A 72 L spray tank under a drone has a V-shaped belly, and two of these support it from side to side between upright 30 mm hanger tubes; 300 a year. Taking the line between the two hanger bolts as datum, the M5 bolts run fore and aft at 323 mm either side of the middle, each through an 8 mm sleeve; the belly's faces rise outward at 38.7° and rest on rubber pads 90 x 20 x 3 mm, centred 102 mm from the middle, where the tank's surface is 35 mm below datum, and between them the tank reaches 69 mm below it. At full thrust one of them may carry 600 N, battery cradles stand 338 mm from the middle, and spilled pesticide runs over everything.

The bar has to follow the belly and lie flat against both the pads and the hangers, so I bend it from square 6061 tube, 25 x 1.5 mm. It is bent soft on a mandrel, aged, drilled in a jig and powder-coated against the spray.

Each pad brings 300 N down, 221 mm inside its bolt: 66 N m. Over about 1,000 mm³ that is 66 MPa, well inside the alloy's strength.

The bar is level in the middle, climbs at 38.7° beside the tank, and runs level again past the bolts. The bends have a 75 mm radius. They leave 96 mm of straight tube on each slope, just enough for the 90 mm pad. The middle passes under the tank without touching it.

The 8.3 mm holes let the sleeves carry the bolts' clamp force through the thin walls. The ends stop 2 mm short of the cradles.

A 6 mm hole through the lower wall at the middle drains the bar. Its ends are open and its middle lies 93 mm lower, so without the hole pesticide that runs in would stay there, nearly 0.2 L of it, where the powder hardly reaches. The hole is drilled with the others before coating. It leaves about 810 mm³ there, and 66 N m then gives 82 MPa, still well inside the alloy's strength. Right at the hole's edge the stress peaks at about 200 MPa, below the 240 MPa at which the aged alloy yields.

The part in FreeCAD (millimetres):

```python
"""Belly bar. z counts from the ground; the datum line between the hanger bolts lies at z = 258.15."""

import math
import FreeCAD as App
import Part
from FreeCAD import Vector

SIDES = (-1, 1)
CRUSH_HOLE = 8.3
HANGER_D = 30
HANGER_Y = 323
CRADLE_Y = HANGER_Y + HANGER_D / 2
TANK_Y = 135
FLOOR_SIDE_Z = 250
FLOOR_FALL = (0.15, 0.8)
PAD = (90, 20, 3)
BELLY_SIZE = 25
BELLY_WALL = 1.5
BELLY_BEND_R = 75
BELLY_DRAIN_D = 6
BELLY_YS = (54, 170)
BELLY_ZS = [FLOOR_SIDE_Z + (y - TANK_Y) * FLOOR_FALL[1] - (PAD[2] + BELLY_SIZE / 2) * math.hypot(1, FLOOR_FALL[1]) for y in BELLY_YS]
HALF_BELLY = [*zip(BELLY_YS, BELLY_ZS), (CRADLE_Y - 2, BELLY_ZS[1])]
BELLY_PATH = [Vector(0, side * y, z) for side in SIDES for y, z in HALF_BELLY[::side]]


def fillet_polyline(points, radius):
    edges = []
    start = points[0]
    for before, corner, after in zip(points, points[1:], points[2:]):
        back = (before - corner).normalize()
        ahead = (after - corner).normalize()
        bisector = (back + ahead).normalize()
        half = back.getAngle(ahead) / 2
        setback = radius / math.tan(half)
        bend_start = corner + back * setback
        bend_mid = corner + bisector * (radius / math.sin(half) - radius)
        bend_end = corner + ahead * setback
        edges.append(Part.LineSegment(start, bend_start).toShape())
        edges.append(Part.Arc(bend_start, bend_mid, bend_end).toShape())
        start = bend_end
    edges.append(Part.LineSegment(start, points[-1]).toShape())
    return Part.Wire(edges)


def rounded_square(centre, size, radius):
    h = size / 2 - radius
    corners = [centre + Vector(x, 0, z) for x, z in [(-h, -h), (-h, h), (h, h), (h, -h), (-h, -h)]]
    return Part.Face(Part.makePolygon(corners)).makeOffset2D(radius).Wires[0]


BELLY_BOLTS = [(side * HANGER_Y, BELLY_ZS[1]) for side in SIDES]

path = fillet_polyline(BELLY_PATH, BELLY_BEND_R)
outer = rounded_square(BELLY_PATH[0], BELLY_SIZE, 2 * BELLY_WALL)
inner = rounded_square(BELLY_PATH[0], BELLY_SIZE - 2 * BELLY_WALL, BELLY_WALL)
bar = path.makePipeShell([outer], True, False).cut(path.makePipeShell([inner], True, False)).removeSplitter()

holes = [Part.makeCylinder(CRUSH_HOLE / 2, 2 * BELLY_SIZE, Vector(-BELLY_SIZE, y, z), Vector(1, 0, 0)) for y, z in BELLY_BOLTS]
holes.append(Part.makeCylinder(BELLY_DRAIN_D / 2, BELLY_SIZE, Vector(0, 0, BELLY_ZS[0] - BELLY_SIZE)))  # drain, through the lower wall only
bar = bar.cut(holes)

result = bar
Part.show(result)
```
